A servo motor on a washdown robot is housed in a long box, open at its outer end. Design the piece that closes that end for good.

The box is a stainless shell with 2 mm walls, 152 × 178 mm outside, with corners of 13 mm outer radius. Four rods with M6 ends run the length of the box, at ±63 and ±76 mm from its centre, and come out through your part. They are 333.5 mm long and held only at the foot, at the box's other end, and their tips are chamfered to 4 mm. On each goes a sealing washer of 11 mm outside diameter and a cap nut. The nuts pull the whole box against a soft gasket at its other end until metal stops meet, so your part passes their pull into the shell. Water jets hit it from outside, and the box is tilted 12° about its long axis. The rods' tips have to find their holes when the cover is pushed on blind. 450 a year.

A flat plate laid over the shell's end does everything asked, with its holes countersunk inside so that the rods find them blind. It is laser cut from stainless 304 and welded round its edge to the shell. Its outline is the shell's own, 152 × 178 mm with 13 mm corners, so the outside stays flush and no ledge holds water. A plate set inside the shell would leave a rim that does.

I take 3 mm, thicker than the 2 mm walls, because the nuts pull on it between the walls. The rods stand at the centres of the corner radii, 11 mm from the shell's inner face all round the corner. The pull therefore has a short way into the walls, and the middle of the plate carries little.

The four holes are 6.6 mm for M6. That leaves 0.3 mm to each side of the thread, and the 11 mm sealing washers still cover the gap. A tip chamfered to 4 mm would find a plain hole only if it stood no more than 1.3 mm off. A rod that leans a quarter of a degree at its foot has its tip 1.5 mm off, and would butt against the plate.

So each hole has a 90° countersink on the inner face, 10 mm across and 1.7 mm deep. That catches a tip up to 3 mm off, and leaves the hole at 6.6 mm under the washer. It is cut before the plate is welded on, while that face can still be reached.

CAD program (OpenSCAD, mm):

```openscad
// Cover end.

$fn = 96;

COVER_W = 152;
COVER_H = 178;
COVER_R = 13;
COVER_END_T = 3;
TIE_CLEAR = 6.6;  // clearance hole for an M6 tie rod
TIE_SINK = 10;  // across each hole's countersink, which leads the rod's tip in
TIE_AT = [for (u = [1, -1], v = [1, -1]) [u * (COVER_W / 2 - COVER_R), v * (COVER_H / 2 - COVER_R)]];

thickness = COVER_END_T;
hole = TIE_CLEAR;
eps = 0.01;

module plate_outline() {
    offset(r = COVER_R)
        square([COVER_W - 2 * COVER_R, COVER_H - 2 * COVER_R], center = true);
}

module tie_hole() {
    sink = (TIE_SINK - hole) / 2;
    translate([0, 0, -eps])
        cylinder(d = hole, h = thickness + 2 * eps);
    // 90 degree countersinks on the inner face, z = 0
    translate([0, 0, -eps])
        cylinder(r1 = TIE_SINK / 2 + eps, r2 = hole / 2, h = sink + eps);
}

difference() {
    linear_extrude(height = thickness)
        plate_outline();
    for (at = TIE_AT)
        translate(at)
            tie_hole();
}
```
